This is the central body of a servo motor. It holds the stator and joins two end castings. Datum: centre of the front face, z rearward, angles from horizontal.
- Stator: ground steel stack, 120.2 mm across, z 31 to 103, entered from the rear. Its 4 mm key at 270° reaches radius 61.7. Grip it up to 140 °C against 12 N m, and shed its heat.
- Clear the winding at radius 57 in front, and leads at radius 61 behind.
- Joint faces at z 0 and 136. O-ring spigots of 129 (front) and 126 mm (rear), 7.5 long. Four M6 screws per end, radius 71, at 30, 150, 210 and 330°.
- M10 bolts at radius 82.5, 45° and every 90°, must be reachable from behind. Stay within 140 mm square.
- On top, 69.5 from the axis: the power elbow's 40 mm square foot centred at z 111.5, M3 screws seated 5 mm higher on a 33 mm square, the heads of the rear two leaning 10° outward; an 18 mm bush at z 116; an M4 earth screw at z 101.5.
- IP65. 3,000 a year.

The outline is the same along the whole length, so I extrude it in 6063-T6, saw it and bore it. Four lands, 92 mm wide, stand on a round core. They hold the M6 threads at radius 71, which a round tube couldn't, and leave the corners open for the M10 bolts.

The 120 mm bore gives 0.2 mm of interference. It must be bored to H7, which leaves 0.165 mm at its widest. At 140 °C the aluminium outgrows the steel by about 0.16 mm, so it still grips, if only just in the widest bore; there the key can take the 12 N m, which is 200 N at radius 60. The bore stops at z 31 against the raw 118 mm bore, a 1 mm shoulder that places the stack. Behind the stack it opens to 124 mm for the leads.

The keyway comes with the extrusion. Its roof is at radius 61.9, inside both spigot bores, so it never cuts an O-ring's seat.

Twenty-four grooves, 3 mm deep, add cooling surface. They leave a flat 57 mm wide in the middle of each land, enough for the 40 mm foot. The M6 threads pass only 2 mm under the groove floors.

CAD program (CadQuery, mm):

```python
"""Housing. Its front face is at z = 0, with Y up. Names ending in _Z count from the motor's mounting face, 11 mm (FLANGE_T) further forward."""

from math import copysign, cos, hypot, radians, sin, tan
import cadquery as cq


def polar(radius, angle):
    return radius * cos(radians(angle)), radius * sin(radians(angle))


def spaced(count, first=0):
    return [first + 360 * k / count for k in range(count)]


def circle_of(diameter, angles):
    return [polar(diameter / 2, angle) for angle in angles]


def square_of(pitch):
    return [(x * pitch / 2, y * pitch / 2) for x, y in ((1, 1), (-1, 1), (-1, -1), (1, -1))]


PITCH = {3: 0.5, 4: 0.7, 6: 1}
TAP_DRILL = {3: 2.5, 4: 3.3, 6: 5}
DRILL_POINT, DRILL_PAST = 140, 2  # degrees; pitches past a blind thread
SPIGOT_L = 7.5
O_RING_LEAD = (0.8, 2.2)
FLANGE_T = 11
HOUSING_L = 136
HOUSING_Z = FLANGE_T
SCREW_CIRCLE = 142
HOUSING_SCREWS = circle_of(SCREW_CIRCLE, (30, 150, 210, 330))
HOUSING_HALF, LAND_HALF, VALLEY_FILLET = 69.5, 46, 6
FLUTE_FIRST, FLUTE_PITCH, FLUTE_W, FLUTE_DEPTH, FLUTES = 30.4, 6, 3.4, 3, 3
RAW_BORE_R, HEAD_ROOM_R, REGISTER_R, REAR_REGISTER_R, REGISTER_L = 59, 62, 64.5, 63, SPIGOT_L + 0.3
HOUSING_THREAD_L = 18
LEAD_HOLE_D = 18
LEAD_HOLE_Z = 127
EARTH_Z = 112.5
EARTH_THREAD_L = 6
STACK_Z, STACK_L = 42, 72
STACK_END = STACK_Z + STACK_L
STATOR_R = 60
STATOR_KEY = dict(w=4, floor=57.7, roof=61.9, play=0.2, angle=270)  # DIN 6885 A
ELBOW_Z = 122.5
FOOT_PITCH = 33
FOOT_SEAT = 5
SCREW_LEAN = 10  # the foot's rear screws lean outward, so that a straight driver passes the elbow above them
FOOT_THREAD_L = 5.5


def seat(r, mouth, floor, inner_r, lead):
    """A bore with its lead-in (wider by, long), and the shoulder in to inner_r."""
    return [(r + lead[0], mouth), (r, mouth + copysign(lead[1], floor - mouth)), (r, floor), (inner_r, floor)]


HOUSING_BORE = [
    *seat(REGISTER_R, 0, REGISTER_L, RAW_BORE_R, O_RING_LEAD),
    (RAW_BORE_R, STACK_Z - HOUSING_Z),
    (STATOR_R, STACK_Z - HOUSING_Z),
    (STATOR_R, STACK_END - HOUSING_Z),
    (HEAD_ROOM_R, STACK_END - HOUSING_Z + 3),
    *reversed(seat(REAR_REGISTER_R, HOUSING_L, HOUSING_L - REGISTER_L, HEAD_ROOM_R, O_RING_LEAD)),
]


def turned(corners):
    return cq.Workplane("XZ").polyline(corners).close().revolve(360, (0, 0, 0), (0, 1, 0))


def radial(angle, r, z):
    """The plane that looks outward at this angle; its x runs along the axis."""
    return cq.Plane(origin=(*polar(r, angle), z), xDir=(0, 0, 1), normal=(*polar(1, angle), 0))


def point_length(diameter):
    return diameter / 2 / tan(radians(DRILL_POINT / 2))


def tapped(body, places, size, depth):
    """Blind threads, with the tap drill's hole beyond them."""
    core_r, floor = TAP_DRILL[size] / 2, depth + DRILL_PAST * PITCH[size]
    hole = turned([(0, 0), (size / 2, 0), (size / 2, -depth), (core_r, -depth), (core_r, -floor), (0, -floor - point_length(2 * core_r))]).val()
    for place in places:
        body = body.cut(hole.moved(place))
    return body


def from_axis(edge):
    return hypot(edge.Center().x, edge.Center().y)


def cross(corner):
    """Four flat lands on a round core, which leaves the corners free for the mounting bolts."""
    valley = (HOUSING_HALF**2 - LAND_HALF**2) ** 0.5
    outline = cq.Workplane("XY").moveTo(valley, -LAND_HALF)
    for angle, c, s in ((0, 1, 0), (90, 0, 1), (180, -1, 0), (270, 0, -1)):
        land = [(HOUSING_HALF, -LAND_HALF), (HOUSING_HALF, LAND_HALF), (valley, LAND_HALF), (LAND_HALF, valley)]
        *lines, arc_end = [(c * x - s * y, s * x + c * y) for x, y in land]
        for point in lines:
            outline = outline.lineTo(*point)
        outline = outline.threePointArc(polar(HOUSING_HALF, angle + 45), arc_end)
    body = outline.close().extrude(HOUSING_L)
    body = body.edges("|Z").filter(lambda e: from_axis(e) < HOUSING_HALF + 1).fillet(VALLEY_FILLET)
    return body.edges("|Z").filter(lambda e: from_axis(e) > HOUSING_HALF + 10).fillet(corner)


def is_lip(edge):
    x, y = abs(edge.Center().x), abs(edge.Center().y)
    return max(x, y) > HOUSING_HALF - 0.01 and min(x, y) < LAND_HALF - 1


def stator_keyway():
    """Half in the sheets and half in the extrusion's bore."""
    floor, roof = STATOR_KEY["floor"], STATOR_KEY["roof"]
    return (
        cq.Workplane("XY")
        .center((floor + roof) / 2, 0)
        .rect(roof - floor, STATOR_KEY["w"] + STATOR_KEY["play"])
        .extrude(HOUSING_L)
        .edges("|Z and >X")
        .fillet(0.5)
        .rotate((0, 0, 0), (0, 0, 1), STATOR_KEY["angle"])
    )


ELBOW_LAND = cq.Plane(origin=(0, HOUSING_HALF, ELBOW_Z - HOUSING_Z), xDir=(-1, 0, 0), normal=(0, 1, 0)).location
FOOT_SEATS = [cq.Location((x, y, FOOT_SEAT), (0, 1, 0), copysign(SCREW_LEAN, x) * (y > 0)) for x, y in square_of(FOOT_PITCH)]

# The extrusion
housing = cross(0.6)
flutes = (
    cq.Workplane("XY")
    .pushPoints([(HOUSING_HALF, side * (FLUTE_FIRST + k * FLUTE_PITCH)) for side in (1, -1) for k in range(FLUTES)])
    .rect(2 * FLUTE_DEPTH, FLUTE_W)
    .extrude(HOUSING_L)
    .edges("|Z")
    .fillet(0.8)
)
for angle in spaced(4):
    housing = housing.cut(flutes.rotate((0, 0, 0), (0, 0, 1), angle))
housing = housing.edges("|Z").filter(is_lip).fillet(0.4)

# The bore and its keyway
housing = housing.cut(turned([(0, 0), *HOUSING_BORE, (0, HOUSING_L)])).cut(stator_keyway())

# Screw threads, lead hole and earth
front = [cq.Location((x, y, 0), (1, 0, 0), 180) for x, y in HOUSING_SCREWS]
rear = [cq.Location((x, y, HOUSING_L)) for x, y in HOUSING_SCREWS]
housing = tapped(housing, front + rear, 6, HOUSING_THREAD_L)
housing = tapped(housing, [ELBOW_LAND * place for place in FOOT_SEATS], 3, FOOT_SEAT + FOOT_THREAD_L)
housing = housing.cut(cq.Workplane(radial(90, HOUSING_HALF, LEAD_HOLE_Z - HOUSING_Z)).circle(LEAD_HOLE_D / 2).extrude(-12))
housing = tapped(housing, [radial(90, HOUSING_HALF, EARTH_Z - HOUSING_Z).location], 4, EARTH_THREAD_L)

result = housing
```
